- Job: the rest for a magnet lever's steel heel, and its cushion if the lever is let go.
- Seat: a flat ledge, 38 mm long and 13.5 mm wide, with a 2 mm rim or a wall round most of it. Three inside corners have a radius of 6.5 mm; the inner rear one is open.
- Heel, measured from the seat's outer front corner: 6 to 31 mm along and 5.5 to 11.5 mm across; about 22 mm of it is flat. At rest it stands 6 mm above the ledge.
- Steady load: 213 N.
- Dropped lever: about 2 J. The heel may sink 1.5 mm before a hard stop takes over.
- Some grease and grinding dust; up to 80 °C.
- It must stay in place when the chassis is turned over.
- 400 a year.

Taking 2 J within 1.5 mm means a mean force of 1.3 kN on a heel of about 22 x 6 mm, or 10 MPa. A soft rubber would let the heel through to the hard stop, and even NBR of 90 Shore A is too soft. Its modulus is about 20 MPa, so sinking 1.5 mm into 6 mm, or 25%, gives 5 MPa at the end and 2.5 MPa on average; the rubber round the heel may double that. Such a pad takes about 5 MPa x 132 mm² x 1.5 mm = 1 J, and the heel strikes the hard stop with the other half. So I chose polyurethane of 60 Shore D, which also stands grease and the heat: it gives about 10 MPa on average over the same 1.5 mm, or 2 J, before the material round the heel helps. At 80 °C it may be only half as stiff. That leaves 5 MPa, and the material round the heel must double it to reach the 10 MPa, with nothing to spare. The steady 213 N is only 1.6 MPa. A drop at 80 °C has to be tested, and so does how the pad ages under repeated drops.

It is cut from 6 mm sheet, the height at which the heel must rest. I fill the seat rather than cut a strip under the heel: the material round the contact helps to carry it, and the rim keeps the pad from creeping. With 0.3 mm of play all round it measures 37.4 x 12.9 mm. Three corners are rounded to 6.2 mm to follow the seat; the fourth stays square at the open corner. Glue holds it down.

The model, in CadQuery:

```python
"""Lever buffer, placed in x and y as in the chassis: the seat's outer front corner is at (-63, 16.5), and the ledge is at z = 0."""

import cadquery as cq

CHASSIS_R = 6.5  # inside corners
MAGNET_BAY = (-63, -39.5, 30)  # outer x, front y, rear y
LEDGE = (-22.5, 14, 29)
LEDGE_RIM = (2.5, 2)  # keeps the buffer in its place: width, height
BUFFER_T, BUFFER_PLAY = 6, 0.3  # polyurethane sheet, 60 Shore D


def buffer_seat(play=0.0):
    """Its corners against the bay's walls and the ledge's rim."""
    x, back = MAGNET_BAY[0] + play, MAGNET_BAY[2] - play
    inner, front = LEDGE[0] - LEDGE_RIM[0] - play, LEDGE[1] + LEDGE_RIM[0] + play
    return [(x, back), (x, front), (inner, front), (inner, back)]


buffer = (
    cq.Workplane("XY")
    .polyline(buffer_seat(BUFFER_PLAY))
    .close()
    .extrude(BUFFER_T)
    .edges("|Z and (<X or <Y)")
    .fillet(CHASSIS_R - BUFFER_PLAY)
)

result = buffer
```
